An electrical cabinet on a grinder is a box of 2 mm sheet, 1025 mm wide and 450 mm high outside, and this part borders its open front and carries an upright 2 mm sealing lip round the opening. Measured from the box's lower left outer corner, a plate with the switchgear must pass through at 23 to 1005 mm across and 23 to 430 mm up, and a 10 mm steel angle that carries the console's arm ends against the back of the border at 4 to 275 mm across and 438 to 448 mm up. The door's 14 mm foam gasket is centred on the lip, inside a 2 mm door rim that is level with the box's outside; coolant splashes the cabinet, people lean on the arm with 300 N, and 300 are built a year.

The opening should be as large as the seal allows, because the switchgear goes in on one plate. I cut it 995 x 422 mm, which clears the plate by 5 to 10 mm on every side.

That leaves a border of 13 mm at the bottom and 15 mm elsewhere. The lip stands on the opening's edge, and the gasket centred on it reaches 8 mm outwards. Even at the bottom, 3 mm remain between gasket and door rim.

At the top, the 15 mm border covers the end of the 10 mm angle and laps 3 mm below it. The angle can be welded there, which steadies it when someone leans on the arm.

The opening's corners have a 12 mm radius, so the lip can be bent round them from strip. The frame is one flat piece of 2 mm DC01, laser cut, with no corner joints to leak, and it welds to the box's walls of the same thickness.

The part in CadQuery (millimetres):

```python
"""Cabinet frame, seen from the door: x runs to the right, y up and z towards the door.

The box's lower left outer corner is at x = 5, y = 130; the frame's front face is at z = 0.
"""

import cadquery as cq

SHEET = 2

CABINET_Y = (5, 1030)
CABINET_Z = (130, 580)
CABINET_OPENING = ((20, 1015), (143, 565))
LIP_RADIUS = 12


def block(x, y, z, r=0):
    body = (
        cq.Workplane("XY", origin=(x[0], y[0], z[0]))
        .box(x[1] - x[0], y[1] - y[0], z[1] - z[0], centered=False)
    )
    return body.edges("|Z").fillet(r) if r else body


result = block(CABINET_Y, CABINET_Z, (-SHEET, 0)).cut(
    block(*CABINET_OPENING, (-SHEET, 0), LIP_RADIUS)
)
```
